Design the inlet piece of a small foot valve: it closes the valve body, carries the seat and holds the strainer. Heights run from its face on the body's 29 mm end, positive toward the strainer. Below 0 are a 26.3 mm gland 2 mm deep for a 24 x 1.5 O-ring, then a female M24 x 1.5 thread down to -7.2 mm. A 17.5 mm rubber washer shuts at -7.55 mm; a 10 mm flange reaches 1.25 mm past it. The stem's 4 mm tail needs guiding: its straight part ends at 5.95 mm when shut and 2.2 mm when open. The strainer is a 0.3 mm steel tube, 22.6 mm across and 22.9 over its lap, with 2.2 x 1.7 mm openings; it starts at 4.8 mm, and at most 6 mm may be covered. At 16 bar the seat takes 338 N and the thread 869 N. The strainer is pulled with 100 N. Water needs 113 mm². Owners unscrew it with a spanner. Yearly need: 200,000.

PA6, injection moulded round the strainer tube, makes seat, thread and strainer joint in one shot. The plastic covers 5 mm of the tube and fills its openings: 57 of them lie wholly inside, so 100 N shears them at only 0.5 MPa.

Two slides form the thread. It is 23.3 mm across, 0.7 under size for swelling, so the O-ring also slips over it onto the plain 24 mm land. Soaked PA6 grows by 2 to 3%, here 0.5 to 0.7 mm; a thread only 0.3 under size would be up to 0.4 mm too big, bind in the brass and resist the owner's spanner. Dry, the threads still overlap by 0.45 mm a side. The spigot is solid from thread to bore; even if all 869 N crossed its weakest 172 mm² it would see 5.1 MPa.

The seat is a lip 0.35 mm high round a 14 mm bore, which clears the 10 mm flange. Its edges are rounded, and a flat about 0.4 mm wide is left for the rubber. A two-armed spider holds a 4.2 mm guide from 0.4 to 2.5 mm, so 1.8 mm of straight tail is still guided when open. A 6 mm funnel leads the tail in. Flats of 25.7 mm suit a 26 spanner.

The model, in FreeCAD:

```python
"""Seat adapter."""

from math import ceil, cos, degrees, pi, radians, sin, tan

import FreeCAD as App
import Part
from FreeCAD import Vector

FLATS = 8
BARREL_D = 29
BODY_L = 33
GUIDE_D = 4.2  # loose on the stem, which swells in water
JOINT_D, JOINT_MINOR, JOINT_PITCH, JOINT_ANGLE, JOINT_ROOT = 24, 22.4, 1.5, 60, 0.2  # M24 x 1.5 for the adapter
MOULD_DRAFT, MOULD_FILLET = 0.5, 0.3
FLANGE_T, FLANGE_FILLET = 3.2, 0.4
ADAPTER_L, ADAPTER_AF, ADAPTER_CORNER = 9.8, 25.7, 3  # for a 26 spanner
SPIGOT_L, SPIGOT_CHAMFER, LAND_L = 7.2, 0.9, 1.8  # the O-ring lies on a plain land above the thread
THREAD_PLAY = 0.7  # off the moulded thread's diameters, for swelling in water by up to 3%
SEAT_D, LIP_D, LIP_H = 14, 16.4, 0.35  # the lip stands on the spigot's end
JOINT_START = -SPIGOT_L - JOINT_PITCH / 2  # where the groove of the body's thread passes +X
INLET_D, FLARE_Z, INLET_Z = 18.4, -4, 1
SPIDER_Z, SPIDER_T, SPIDER_HUB_D, SPIDER_W, FUNNEL_D = -0.5, 3, 7, 1.6, 6  # holds the guide for the stem's tail
LENGTH = 66
MESH_D, MESH_T, LAP = 22.6, 0.3, 2  # the last quarter of the roll stands one thickness out and laps the start
COLUMN_PITCH, ROWS, FIRST_ROW, ROW_PITCH = 1.18, 16, 2, 1.5
COLUMNS = range(-43, 15)  # counted from the start of the last quarter
DIAMOND_L, DIAMOND_W, DIAMOND_R = 2.2, 1.7, 0.3
EMBEDDED_L = 5  # the adapter is moulded round this much of the mesh and through its openings
CAP_T = 0.4
CAP_R = 0.8
MESH_Z = BODY_L + ADAPTER_L - EMBEDDED_L
MESH_L = LENGTH - CAP_T - CAP_R - MESH_Z  # up to the corner of the cap that closes the strainer's far end
MESH_R = (MESH_D - MESH_T) / 2
LAP_ANGLE = degrees(LAP / 2 / MESH_R)  # to each side of the seam
FIRST_ARC = 1.5 * pi * MESH_R + LAP / 2
OPENINGS = [(FIRST_ARC + MESH_T / 2 + column * COLUMN_PITCH, FIRST_ROW + row * ROW_PITCH)
            for column in COLUMNS if column for row in range(column % 2, ROWS, 2)]
ADAPTER_TURN, SEAM_TURN = 13, -145
Z_AXIS = Vector(0, 0, 1)


def slope(angle):
    return tan(radians(angle))


def drafted(d, length):
    """The radius of a moulded round of diameter d, so far along the draw."""
    return d / 2 - length * slope(MOULD_DRAFT)


def outline(points, fillet=0, corners=()):
    """The closed wire through the points, with a fillet at the corners of these indices."""
    ends = []  # where each corner begins, its middle and where it ends
    for i, point in enumerate(points):
        if i not in corners:
            ends.append((point, point, point))
            continue
        back = (points[i - 1] - point).normalize()
        ahead = (points[(i + 1) % len(points)] - point).normalize()
        half = back.getAngle(ahead) / 2
        inward = (back + ahead).normalize()
        ends.append((point + back * (fillet / tan(half)),
                     point + inward * (fillet / sin(half) - fillet),
                     point + ahead * (fillet / tan(half))))
    edges = []
    for i, (begin, middle, end) in enumerate(ends):
        edges.append(Part.LineSegment(ends[i - 1][2], begin).toShape())
        if i in corners:
            edges.append(Part.Arc(begin, middle, end).toShape())
    return Part.Wire(edges)


def turned(points, fillet=0, corners=()):
    """The round about Z whose half section has these points (radius, z)."""
    section = outline([Vector(r, 0, z) for r, z in points], fillet, corners)
    return Part.Face(section).revolve(Vector(0, 0, 0), Z_AXIS, 360)


def thread_groove(root_d, crest_d, pitch, angle, root_w, start, length):
    """The turns of a thread's groove, female or male, from z = start over the length."""
    depth = abs(root_d - crest_d) / 2 + 0.1
    open_r, open_w = root_d / 2 + (depth if crest_d > root_d else -depth), root_w + 2 * depth * slope(angle / 2)
    path = Part.Wire(Part.makeHelix(pitch, pitch, root_d / 2))
    profile = outline([Vector(root_d / 2, 0, -root_w / 2), Vector(root_d / 2, 0, root_w / 2),
                       Vector(open_r, 0, open_w / 2), Vector(open_r, 0, -open_w / 2)])
    groove = path.makePipeShell([profile], True, True)
    return [groove.translated(Vector(0, 0, start + turn * pitch)) for turn in range(ceil(length / pitch))]


def rolled_sheet():
    """The mesh tube without its openings; the welded lap lies on +X."""
    def on_arc(x, r, angle):
        return Vector(x + r * cos(radians(angle)), r * sin(radians(angle)), 0)

    rounds = []
    for r, seam in ((MESH_D / 2, LAP_ANGLE), (MESH_D / 2 - MESH_T, -LAP_ANGLE)):
        first = [on_arc(-MESH_T / 2, r, angle) for angle in (seam, 135, 270)]
        last = [on_arc(MESH_T / 2, r, angle) for angle in (270, 315, 360 + seam)]
        wire = Part.Wire([
            Part.Arc(*first).toShape(),
            Part.LineSegment(first[2], last[0]).toShape(),
            Part.Arc(*last).toShape(),
            Part.LineSegment(last[2], first[0]).toShape(),
        ])
        rounds.append(Part.Face(wire).extrude(Vector(0, 0, MESH_L)))
    outside, inside = rounds
    return outside.cut(inside)


def round_the_mesh(shape, way, z):
    """The shape moved so far round the mesh from its inner edge, to height z; its X points outward."""
    straight = min(max(way - FIRST_ARC, 0), MESH_T)
    turn = degrees((way - straight) / MESH_R) - LAP_ANGLE
    return shape.rotated(Vector(0, 0, 0), Z_AXIS, turn).translated(Vector(straight - MESH_T / 2, 0, z))


def make_mesh_tube(up_to=MESH_L):
    reach = 0.65 * MESH_T  # through one layer
    x = MESH_R - reach
    diamond = outline([Vector(x, DIAMOND_W / 2, 0), Vector(x, 0, DIAMOND_L / 2),
                       Vector(x, -DIAMOND_W / 2, 0), Vector(x, 0, -DIAMOND_L / 2)], DIAMOND_R, range(4))
    opening = Part.Face(diamond).extrude(Vector(2 * reach, 0, 0))
    openings = [round_the_mesh(opening, way, z) for way, z in OPENINGS if z <= up_to]
    return rolled_sheet().cut(Part.makeCompound(openings))


def seat_bore():
    """The room under the adapter's spider, which leads the stem's tail like a funnel into its guide."""
    lip_z, top_z = -SPIGOT_L - LIP_H, SPIDER_Z + SPIDER_T
    bore = turned([(0, lip_z), (drafted(SEAT_D, lip_z - FLARE_Z), lip_z), (SEAT_D / 2, FLARE_Z),
                   (SPIDER_HUB_D / 2, SPIDER_Z), (FUNNEL_D / 2, SPIDER_Z),
                   (drafted(GUIDE_D, -SPIDER_T), SPIDER_Z + (FUNNEL_D - GUIDE_D) / 2),
                   (GUIDE_D / 2, top_z), (0, top_z)])
    return bore.rotated(Vector(0, 0, 0), Z_AXIS, 90)  # keeps the seam of its faces off the spider's arms


def flats_outline(height):
    """The rounded octagon for the spanner, so far above the flange."""
    corner_r = drafted(ADAPTER_AF, height) / cos(pi / FLATS)
    points = [Vector(corner_r * cos(2 * pi * i / FLATS), corner_r * sin(2 * pi * i / FLATS), FLANGE_T + height)
              for i in range(FLATS)]
    return outline(points, ADAPTER_CORNER - height * slope(MOULD_DRAFT), range(FLATS))


def arms_outline(height):
    """The rectangle of the spider's arms, so far above their lower side."""
    x, y, z = drafted(INLET_D + 1, height), drafted(SPIDER_W, height), FLARE_Z + height
    return outline([Vector(x, y, z), Vector(-x, y, z), Vector(-x, -y, z), Vector(x, -y, z)])


lip_z, major_d = -SPIGOT_L - LIP_H, JOINT_D - THREAD_PLAY
# screwed home, its thread bears on the flanks of the body's
start = JOINT_START + JOINT_PITCH * (ADAPTER_TURN - 180) / 360 + THREAD_PLAY / 2 * slope(JOINT_ANGLE / 2)
root_w = JOINT_PITCH - JOINT_ROOT - (JOINT_D - JOINT_MINOR) * slope(JOINT_ANGLE / 2)
grooves = thread_groove(JOINT_MINOR - THREAD_PLAY, major_d, JOINT_PITCH, JOINT_ANGLE, root_w, start, SPIGOT_L)

# spigot with its moulded thread, and the seat lip on its end
adapter = turned([(0, lip_z), (LIP_D / 2 - LIP_H, lip_z), (LIP_D / 2, -SPIGOT_L),
                  (major_d / 2 - SPIGOT_CHAMFER, -SPIGOT_L), (major_d / 2, SPIGOT_CHAMFER - SPIGOT_L),
                  (major_d / 2, -LAND_L), (0, -LAND_L)], MOULD_FILLET, [1])
for groove in grooves:
    adapter = adapter.cut(groove)

# land for the O-ring, flange and flats
flange = turned([(0, -LAND_L), (JOINT_D / 2, -LAND_L), (JOINT_D / 2, 0), (BARREL_D / 2, 0),
                 (drafted(BARREL_D, FLANGE_T), FLANGE_T), (0, FLANGE_T)], FLANGE_FILLET, [2, 4])
flats = Part.makeLoft([flats_outline(0), flats_outline(ADAPTER_L - FLANGE_T)], True, True)
adapter = adapter.fuse(flange).fuse(flats)
# both ends of the flats; the flange's own edge is a full circle with a single vertex
rims = [edge for z in (FLANGE_T, ADAPTER_L) for edge in adapter.Edges
        if len(edge.Vertexes) == 2 and all(abs(vertex.Z - z) < 1e-4 for vertex in edge.Vertexes)]
adapter = adapter.makeFillet(MOULD_FILLET, rims)

# inlet, which narrows to the seat bore
inlet = turned([(0, FLARE_Z), (SEAT_D / 2, FLARE_Z), (drafted(INLET_D, ADAPTER_L - INLET_Z), INLET_Z),
                (INLET_D / 2, ADAPTER_L), (0, ADAPTER_L)])
bore = seat_bore()
adapter = adapter.cut(inlet).cut(bore)

# spider with the guide
arms = Part.makeLoft([arms_outline(0), arms_outline(SPIDER_Z + SPIDER_T - FLARE_Z)], True, True)
hub = Part.makeCone(SPIDER_HUB_D / 2, drafted(SPIDER_HUB_D, SPIDER_T), SPIDER_T, Vector(0, 0, SPIDER_Z))
spider = arms.fuse(hub).cut(bore).removeSplitter()
adapter = adapter.fuse(spider)
lip_end = min(adapter.Faces, key=lambda face: face.CenterOfMass.z)
adapter = adapter.makeFillet(MOULD_FILLET, [min(lip_end.Edges, key=lambda edge: edge.Curve.Radius)])

mesh = make_mesh_tube(up_to=EMBEDDED_L)
mesh = mesh.rotated(Vector(0, 0, 0), Z_AXIS, SEAM_TURN - ADAPTER_TURN).translated(Vector(0, 0, MESH_Z - BODY_L))
result = adapter.cut(mesh)
Part.show(result)
```
